We need one arm that connects a pressure gauge and a vent valve to the closure of a vacuum furnace. The closure is a round stainless cup, 83 mm outside and 74 mm inside, with a 12 mm hole in its wall. Take distances from the cup's axis, along the hole.

The gauge has a G1/4 stem and stands upright at 141 mm, where its dial clears a clamp above the cup. It seals on a flat copper washer 18 mm across. The vent valve goes on the left by a G1/8 nipple, with a 14 mm washer. As it is screwed on, the valve sweeps a circle of 67 mm radius, which must miss the cup.

Everything rides up and down with the cup. Inside there are 1.3 × 10⁻⁵ mbar, or argon at up to 0.3 bar, so pockets that trap gas are unwelcome. We build 40 furnaces a year, each with one arm.

Flat copper washers need flat faces, so the arm is a 20 mm square bar; the gauge's 18 mm washer just fits on it. Stainless 304 can be welded to the cup and electropolished with it.

On the lathe the inner end is turned to a 16 mm neck, 8 mm long, which gives a round seam with room for the torch. An 11.9 mm spigot follows. It passes through the cup's wall and stands up to 1 mm proud inside, so it can be welded there and leaves no crevice toward the vacuum.

One 9 mm bore, drilled from the spigot's end, meets both ports and stops under the gauge. The outer end stays solid and needs no plug that could leak.

The G1/8 port lies 112 mm out. That is 112 − 41.5 = 70.5 mm from the cup's wall, so the valve's 67 mm sweep clears it. The bar ends 12 mm beyond the gauge's axis.

The part in FreeCAD (millimetres):

```python
"""Gas manifold."""

import FreeCAD as App
import Part
from FreeCAD import Vector

DOWN = Vector(0, 0, -1)
RIGHT = Vector(1, 0, 0)
FRONT = Vector(0, -1, 0)
G18 = (9.73, 0.907)
G14 = (13.16, 1.337)
WELD_PLAY = 0.1
NECK_D = 83
NECK_BORE = 74
STUB_D = 12
MANIFOLD_BORE = 9
MANIFOLD_NECK = 16
MANIFOLD = 20
MANIFOLD_END = 153
GAUGE_R = 141
VENT_R = 112  # the vent valve swings clear of the cup as it is screwed on
MANIFOLD_ROOT, MANIFOLD_SHOULDER, MANIFOLD_FLOOR = NECK_BORE / 2 - 1, NECK_D / 2 + 8, GAUGE_R


def rod(d, length, start, way):
    return Part.makeCylinder(d / 2, length, Vector(*start), way)


def manifold_ports():
    """Thread, mouth and way in: G1/4 on top for the gauge, G1/8 at the left for the vent valve."""
    return [(G14, (0, -GAUGE_R, MANIFOLD / 2), DOWN), (G18, (-MANIFOLD / 2, -VENT_R, 0), RIGHT)]


def make_gas_manifold():
    """A square bar that runs out from the cup's axis along -y."""
    bar = Part.makeBox(MANIFOLD, MANIFOLD_END - MANIFOLD_SHOULDER, MANIFOLD,
                       Vector(-MANIFOLD / 2, -MANIFOLD_END, -MANIFOLD / 2))
    neck = rod(MANIFOLD_NECK, MANIFOLD_SHOULDER - NECK_D / 2, (0, -NECK_D / 2, 0), FRONT)
    stub = rod(STUB_D - WELD_PLAY, MANIFOLD_SHOULDER - MANIFOLD_ROOT, (0, -MANIFOLD_ROOT, 0), FRONT)
    piece = bar.fuse(neck).fuse(stub).removeSplitter()

    piece = piece.cut(rod(MANIFOLD_BORE, MANIFOLD_FLOOR - MANIFOLD_ROOT, (0, -MANIFOLD_ROOT, 0), FRONT))
    for (d, pitch), mouth, way in manifold_ports():
        piece = piece.cut(rod(d, MANIFOLD / 2 + 1.5, mouth, way))
        piece = piece.cut(rod(round(d - pitch, 1), (MANIFOLD + MANIFOLD_BORE) / 2 + 0.5, mouth, way))
    return piece.removeSplitter()


result = make_gas_manifold()
Part.show(result)
```
